- Job: carry the thrust bearings of an electric welding-gun actuator and pass their load to the motor housing behind.
- Datum: the front joint face, z = 0, with z toward the rear.
- Bearings: a pair, 68 mm outside, with 0.5 mm corners, from z = -4 to 26. The front cap centres on the 4 mm that stands out. Its 1.5 mm O-ring, in a groove from 70.5 to 74.5 mm in the cap's face, seals on the front joint face.
- Rotary seal, 55 mm outside and 7 mm wide, from z = 27. The rotor through it is 45 mm.
- Motor housing: joint face at z = 31.5, bore 72 mm and 8.5 mm deep. It is cut from a solid extruded profile: 77 mm barrel, four corner ribs, flats 78 mm apart, and beside each flat two channels of 5.1 mm radius for a 10 mm water tube.
- Four M6 screws on a 67 mm square pass from the cap into the motor housing.
- Load: 13 kN rearward on the outer rings, at every weld.
- Water jets outside, grease inside; painted to match. 400 a year.

The outside has to continue the motor housing's ribs, so this is a short length of the same 6063 extrusion, turned from both ends. No second die is needed, and the sides need no milling. Only the 0.4 mm chamfer round each joint face follows the outline, and a small chamfer mill cuts it.

The 68 mm bore ends in a shoulder at z = 26, which opens to 61 mm. Inside the rings' corners it offers π(33.5² - 30.5²) = 603 mm², so 13 kN presses with 22 MPa. The barrel leaves 4.5 mm of wall round the bearings.

Behind the shoulder comes the 55 mm seal seat, then a 48 mm bore that clears the rotor by 1.5 mm all round and backs the seal. An 8 mm spigot of 72 mm, less 0.04 mm for sliding, centres the motor housing. Its groove takes a 1.5 mm O-ring, so the faces still close metal to metal. The M6 screws pass through 6.6 mm holes in the ribs.

CAD program (CadQuery, mm):

```python
"""Bearing housing."""

import math
import cadquery as cq

FRAME = 78
EDGE, LEAD_IN, SEAM = 0.5, 1.0, 0.4  # the seam is the chamfer on each side of a joint between housings
SLIP = 0.04
BARREL_R, RIB_IN, RIB_CHAMFER = 38.5, 27.5, 1.5
TUBE_D = 10
TUBE_BED = 0.1
CHANNEL_R = TUBE_D / 2 + TUBE_BED
CHANNEL_X, PLATEAU_HALF = RIB_IN - CHANNEL_R, RIB_IN - 2 * CHANNEL_R
CHANNEL_Y = math.sqrt((BARREL_R + CHANNEL_R) ** 2 - CHANNEL_X ** 2)
CORNER = 33.5
CORNERS = [(x, y) for x in (-CORNER, CORNER) for y in (-CORNER, CORNER)]
GROOVE_W = 2
GROOVE_DEEP = 1.15
CLEARANCE = {2.5: 2.9, 3: 3.4, 4: 4.5, 6: 6.6, 8: 9}
BEARING_HOUSING_L = 31.5
THRUST_D = 68
THRUST_W = 15
THRUST_AT = -4
THRUST_END = THRUST_AT + 2 * THRUST_W
NUT_SEAL = (45, 55, 7)
NUT_SEAL_AT = THRUST_END + 1
MID_SPIGOT_D, MID_SPIGOT_L = 72, 8
MID_SPIGOT_END = BEARING_HOUSING_L + MID_SPIGOT_L
MID_SPIGOT = [((MID_SPIGOT_D - SLIP) / 2, BEARING_HOUSING_L), ((MID_SPIGOT_D - SLIP) / 2, MID_SPIGOT_END - LEAD_IN), ((MID_SPIGOT_D - SLIP) / 2 - EDGE, MID_SPIGOT_END)]
MID_GROOVE = (MID_SPIGOT_D / 2 - GROOVE_DEEP, MID_SPIGOT_D / 2, 35, 35 + GROOVE_W)
BEARING_HOUSING_BORE = [(THRUST_D / 2 + 0.3, 0), (THRUST_D / 2, EDGE), (THRUST_D / 2, THRUST_END), (30.5, THRUST_END), (NUT_SEAL[1] / 2, NUT_SEAL_AT),
                        (NUT_SEAL[1] / 2, NUT_SEAL_AT + NUT_SEAL[2]), (24, NUT_SEAL_AT + NUT_SEAL[2]), (24, MID_SPIGOT_END)]


def section(points):
    """A closed half section, revolved about z."""
    return cq.Workplane("XZ").polyline(points).close().revolve(360, (0, 0, 0), (0, 1, 0))


def filled(points):
    """A half section that is closed along the axis."""
    return section([(0, points[0][1]), *points, (0, points[-1][1])])


def band(r0, r1, z0, z1):
    """The half section of a ring or a groove."""
    return section([(r0, z0), (r1, z0), (r1, z1), (r0, z1)])


def ribbed_body(half, corner, length):
    """The body: a barrel with four corner ribs, and with a flat top and bottom between tube channels."""
    touch = BARREL_R / (BARREL_R + CHANNEL_R)
    side = (CHANNEL_Y * touch, CHANNEL_X * touch)
    middle = math.atan2(CHANNEL_X, CHANNEL_Y) / 2
    quarter = (
        cq.Workplane("XY")
        .moveTo(BARREL_R, 0)
        .threePointArc((BARREL_R * math.cos(middle), BARREL_R * math.sin(middle)), side)
        .threePointArc((CHANNEL_Y - CHANNEL_R, CHANNEL_X), (CHANNEL_Y, RIB_IN))
        .lineTo(half, RIB_IN)
        .lineTo(half, half - corner)
        .lineTo(half - corner, half)
        .lineTo(RIB_IN, half)
        .lineTo(RIB_IN, CHANNEL_Y)
        .threePointArc((CHANNEL_X, CHANNEL_Y - CHANNEL_R), (PLATEAU_HALF, CHANNEL_Y))
        .lineTo(PLATEAU_HALF, FRAME / 2)
        .lineTo(0, FRAME / 2)
        .lineTo(0, 0)
        .close()
        .extrude(length)
    )
    return quarter.mirror("YZ", union=True).mirror("XZ", union=True)


housing = ribbed_body(BARREL_R, RIB_CHAMFER, BEARING_HOUSING_L)
housing = housing.faces("<Z or >Z").edges().chamfer(SEAM)
housing = housing.union(filled(MID_SPIGOT))
for cut in (filled(BEARING_HOUSING_BORE), band(*MID_GROOVE)):
    housing = housing.cut(cut)
housing = housing.cut(
    cq.Workplane("XY").pushPoints(CORNERS).circle(CLEARANCE[6] / 2).extrude(BEARING_HOUSING_L)
)

result = housing
```
